This plate closes the right side of a tracked pool cleaner and carries its running gear. Datum: floor at mid-length, y rearward, x outward from the machine's middle.

- Roller bushes: 19 mm barrels with two notches 6.1 mm wide, at y = ±146, z = 48. They seat from inside at x = 151 and snap over an outer face at x = 160.
- Three idlers, bore 12.4 mm, 17 mm wide, centred on x = 173 at (47, 114), (-56, 23.8) and (0, 23.8).
- Chassis: four 8.6 mm bosses ending at x = 156.8, for 4.2 mm screws, at (-72, 62), (-28, 44), (14, 100) and (76, 62).
- Outer cover: 6.4 mm spigots on the idler axes from x = 182.2 inward, and a 2.9 mm screw at (0, 68), through a boss of the cover that ends at x = 179.6.
- Intake: keep y 60 to 97 open up to z = 30.

The track runs from x = 161 outward; its outer line lies 43 mm from the roller axes and 23.8 mm from the idler axes. Expect 110 N at a bush, and 210 N on one idler if the full machine is set down on a kerb. Pool water; 20,000 a year.

Everything that turns on this side is located by one moulding, so its centres come from one tool. ABS is stiff enough and, behind cover and track, sees little sun.

A 3.2 mm plate with a rim 9 mm deep follows the track's outer line over wheels and crest; 1.8 mm ribs tie the bush housings together. The bush seats taper 0.6° so that they leave the core, and two 5.6 mm keys at each stop the bush turning.

The idler posts are 12 mm across with a 7 mm bore, which keeps the wall even and takes the cover's spigots. With 210 N at an idler's middle, 8.8 mm from the post's shoulder, bending is 210 x 8.8 / 150 mm³ = 12 MPa.

Cups 3 mm deep fit round the chassis' bosses. If the clamped joint slips, they take most of the side load and spare the screws.

The model, in CadQuery:

```python
"""Right support."""

import math
import cadquery as cq

DRAFT = 1.0
WALL = 3.4  # shell, chassis, motor block
THIN = 2.8  # lid, covers, float
PILOT = {2.9: 2.3, 3.5: 2.8, 4.2: 3.3}  # thread-forming screws, ISO 7049
CLEAR = {2.9: 3.3, 3.5: 3.9, 4.2: 4.6}
BOSS = {2.9: 6.5, 3.5: 7.5, 4.2: 9.0}
AXLE_Y, AXLE_Z = 146, 48
HALF_WIDTH = 185
TRACK_W, BAND, TREAD, COG = 24, 2.5, 1.3, 3.5
TRACK_X = HALF_WIDTH - TRACK_W / 2
WHEEL_R = 39
BAND_R = WHEEL_R + 0.2  # the track's inner face on a wheel
IDLER_R, IDLER_W, POST_D = 16.5, 17, 12
IDLER_Z = IDLER_R + COG + BAND + TREAD
IDLERS = [(47, 114), (-56, IDLER_Z), (0, IDLER_Z)]
SUPPORT_X, SUPPORT_T, SUPPORT_RIM = 160, 3.2, 9  # outer face, plate, depth of the rim
SUPPORT_SCREWS = [(-72, 62), (-28, 44), (14, 100), (76, 62)]
COVER_SCREW = (0, 68)
POST_BORE = POST_D - 5
PORT = (60, 98, 24)  # the outer cover's suction port: from y, to y, up to z; this plate is cut higher
BUSH_D = 19
BUSH_KEY = 5.6
FLOOR_Z = 26
BAR_Y = (60, 86)
RIGHT = (1, 0, 0)
LEFT = (-1, 0, 0)
SIDES = (-1, 1)


def tan(degrees):
    return math.tan(math.radians(degrees))


def block(y0, y1, z0, z1, start, end):
    """A rectangular bar from x = start to end; it narrows by DRAFT on the way."""
    width, height = abs(y1 - y0), abs(z1 - z0)
    narrowing = 2 * abs(end - start) * tan(DRAFT)
    return (
        cq.Workplane("YZ", origin=(start, (y0 + y1) / 2, (z0 + z1) / 2))
        .rect(width, height)
        .workplane(offset=end - start)
        .rect(width - narrowing, height - narrowing)
        .loft(ruled=True)
    )


def peg(at, way, d, length, draft=DRAFT):
    """A boss or core pin, d across where it starts; a negative draft widens it."""
    if draft:
        solid = cq.Solid.makeCone(d / 2, d / 2 - length * tan(draft), length, cq.Vector(at), cq.Vector(way))
    else:
        solid = cq.Solid.makeCylinder(d / 2, length, cq.Vector(at), cq.Vector(way))
    return cq.Workplane(obj=solid)


def rod(at, way, d, length):
    return peg(at, way, d, length, 0)


def pilot(at, way, size, depth):
    """The cored hole for a thread-forming screw, with its lead-in."""
    mouth = cq.Vector(at) - cq.Vector(way) * 0.1
    return peg(at, way, PILOT[size] + min(depth, 14) * tan(0.6), depth, 0.6).union(
        peg(mouth, way, PILOT[size] + 1.2, 0.7, 45)
    )


def seat(at, way, d, depth, lead=0.6, draft=0.0):
    """A bore with a lead-in chamfer."""
    mouth = cq.Vector(at) - cq.Vector(way) * 0.1
    return peg(at, way, d, depth, draft).union(peg(mouth, way, d + 2 * lead + 0.2, lead + 0.3, 45))


def support_circles(grow):
    """The support's outline runs round these circles (y, z, r), anticlockwise from the rear wheel."""
    return [
        (AXLE_Y, AXLE_Z, BAND_R + grow),
        (*IDLERS[0], IDLER_R + COG + grow),
        (-AXLE_Y, AXLE_Z, BAND_R + grow),
    ]


def wraps(circles):
    """Each circle with the angles at which a taut band meets and leaves it."""
    leave = [
        math.degrees(
            math.atan2(b[1] - a[1], b[0] - a[0])
            - math.acos((a[2] - b[2]) / math.hypot(b[0] - a[0], b[1] - a[1]))
        )
        for a, b in zip(circles, circles[1:] + circles[:1])
    ]
    return [(c, leave[k - 1], leave[k - 1] + (leave[k] - leave[k - 1]) % 360) for k, c in enumerate(circles)]


def band_wire(x, circles):
    def on(c, degrees):
        a = math.radians(degrees)
        return c[0] + c[2] * math.cos(a), c[1] + c[2] * math.sin(a)

    wire = cq.Workplane("YZ", origin=(x, 0, 0))
    for k, (c, a, b) in enumerate(wraps(circles)):
        wire = wire.lineTo(*on(c, a)) if k else wire.moveTo(*on(c, a))
        wire = wire.threePointArc(on(c, (a + b) / 2), on(c, b))
    return wire.close().val()


def band_prism(grow, start, end, draft=DRAFT):
    """The support's outline, grown by grow, carried across from x = start to end."""
    wires = [band_wire(x, support_circles(grow - abs(x - start) * tan(draft))) for x in (start, end)]
    return cq.Workplane(obj=cq.Solid.makeLoft(wires, True))


inner, rim, out = SUPPORT_X - SUPPORT_T, SUPPORT_X - SUPPORT_RIM, HALF_WIDTH - THIN

support = band_prism(BAND + TREAD, SUPPORT_X, rim).cut(
    band_prism(BAND + TREAD - THIN, inner, rim - 1, -DRAFT)
)

# stiffening ribs, and the housings of the roller bushes with two keys each
for y, z in ((-100, 99), (-48, 112), (28, 129), (104, 108)):
    support = support.union(block(y - 0.9, y + 0.9, 6.5, z, inner + 1, rim + 1))
support = support.union(block(-AXLE_Y, AXLE_Y, 51.1, 52.9, inner + 1, rim + 1))
for s in SIDES:
    y = s * AXLE_Y
    support = support.union(peg((inner + 1, y, AXLE_Z), LEFT, BUSH_D + 6, inner + 1 - rim))
    support = support.cut(seat((rim, y, AXLE_Z), RIGHT, BUSH_D, SUPPORT_RIM, draft=0.6))
    for t in SIDES:
        support = support.union(
            block(
                y - BUSH_KEY / 2,
                y + BUSH_KEY / 2,
                AXLE_Z + t * (BUSH_D / 2 + 0.8),
                AXLE_Z + t * (BUSH_D / 2 + 2.5),
                rim + 1,
                rim - 1.3,
            )
        )

# suction port, widening inward
port_y0, port_y1 = BAR_Y[0] - 1, PORT[1]
port_z0, port_z1 = -5, FLOOR_Z + WALL + 0.6
port_w, port_h = port_y1 - port_y0, port_z1 - port_z0
port_depth = SUPPORT_X + 1 - (rim - 1)
flare = port_depth * tan(DRAFT)
port_outer = cq.Sketch().rect(port_w, port_h).vertices().fillet(2)
port_inner = cq.Sketch().rect(port_w + 2 * flare, port_h + 2 * flare).vertices().fillet(2 + flare)
port = (
    cq.Workplane("YZ", origin=(SUPPORT_X + 1, (port_y0 + port_y1) / 2, (port_z0 + port_z1) / 2))
    .placeSketch(port_outer, port_inner.moved(cq.Location(cq.Vector(0, 0, -port_depth))))
    .loft(ruled=True)
)
support = support.cut(port)

# hollow posts for the idlers, and the boss for the cover
for y, z in IDLERS:
    support = (
        support.union(peg((SUPPORT_X, y, z), RIGHT, POST_D, out - SUPPORT_X, 0.5))
        .union(peg((SUPPORT_X, y, z), RIGHT, POST_D + 4, TRACK_X - IDLER_W / 2 - 0.3 - SUPPORT_X))
        .cut(peg((out, y, z), LEFT, POST_BORE, out - rim, 0.5))
    )
support = support.union(peg((SUPPORT_X, *COVER_SCREW), RIGHT, BOSS[2.9] + 0.6, out - 2.6 - SUPPORT_X))
support = support.cut(pilot((out - 2.6, *COVER_SCREW), LEFT, 2.9, out - 2.6 - SUPPORT_X))

# cups that take the chassis' bosses
for y, z in SUPPORT_SCREWS:
    support = (
        support.union(peg((inner + 1, y, z), LEFT, BOSS[4.2] + 4, 4))
        .cut(seat((inner - 3, y, z), RIGHT, BOSS[4.2], 3))
        .cut(rod((inner, y, z), RIGHT, CLEAR[4.2], SUPPORT_T))
    )

result = support
```
